On the front tube of a leaf shutter, one part has to hold the main ring down, centre the speed ring and support the front plate.

Distances run forward from the shoulder on the tube.

- Tube: 61.20 mm diameter from 0 to 4 mm, then 61.0 mm. The corner at the shoulder may have a 0.2 mm radius.
- Main ring: 62.05 mm bore, front face at -0.1 mm. It must turn freely but not lift.
- Speed ring: 64.11 mm bore, from 5.70 to 7.10 mm. It turns by hand, and its radial play must stay under 0.06 mm.
- Front plate: 61.2 mm bore, rear face at 7.30 mm, clamped against this part by a threaded ring.
- The release lever's foot strikes the outside at 0.2 to 1.2 mm, with up to 20 N.
- No loose fasteners; there is no room for them.
- Make 400 a year.

A plain tube 7.30 mm long does all three jobs. Its rear face stands on the shoulder and overlaps the main ring by about 1 mm all round, which leaves that ring 0.1 mm of end play. Its front face carries the front plate.

With no room for fasteners, it is pressed on. The bore is 61.17 mm, 0.03 mm under the seat. The hoop stress is at most 69,000 x 0.03 / 61.2 = 34 MPa, low for aluminium 6061-T6. A 0.2 mm chamfer at the rear of the bore clears the tube's corner, so the sleeve seats fully.

The outside is 64.0 mm, 0.11 mm under the speed ring's bore. The press fit swells the sleeve and anodising thickens it, so the running play is less than the 0.055 mm on the radius as drawn.

It is turned and black anodised, which gives the speed ring a hard surface to run on.

The part in FreeCAD (millimetres):

```python
"""Sleeve. It is pressed on, keeps the main ring in place, and centres the speed ring."""

import FreeCAD as App
import Part
from FreeCAD import Vector

GAP = 0.05
DECK = 19.5
TOP = 27.6
T = 1
LAYER = 1.3
MID = DECK + GAP + LAYER
SLEEVE_SEAT_R = 30.6
SLEEVE_R = 32
BORE_CHAMFER = 0.2  # clears the round corner at the tube's shoulder
TIGHT = 0.015
SPEED_Z = TOP + GAP
WEB = 1.4
FRONT_PLATE_Z = SPEED_Z + WEB + 0.2


def turned(*points):
    """Revolves a half section, given as (r, z)."""
    section = [Vector(r, 0, z) for r, z in points]
    face = Part.Face(Part.makePolygon(section + section[:1]))
    return face.revolve(Vector(0, 0, 0), Vector(0, 0, 1), 360)


SLEEVE_Z = MID + T + 2 * GAP

bore, top = SLEEVE_SEAT_R - TIGHT, FRONT_PLATE_Z - SLEEVE_Z
sleeve = turned((bore, BORE_CHAMFER), (bore + BORE_CHAMFER, 0), (SLEEVE_R, 0), (SLEEVE_R, top), (bore, top))

result = sleeve
Part.show(result)
```
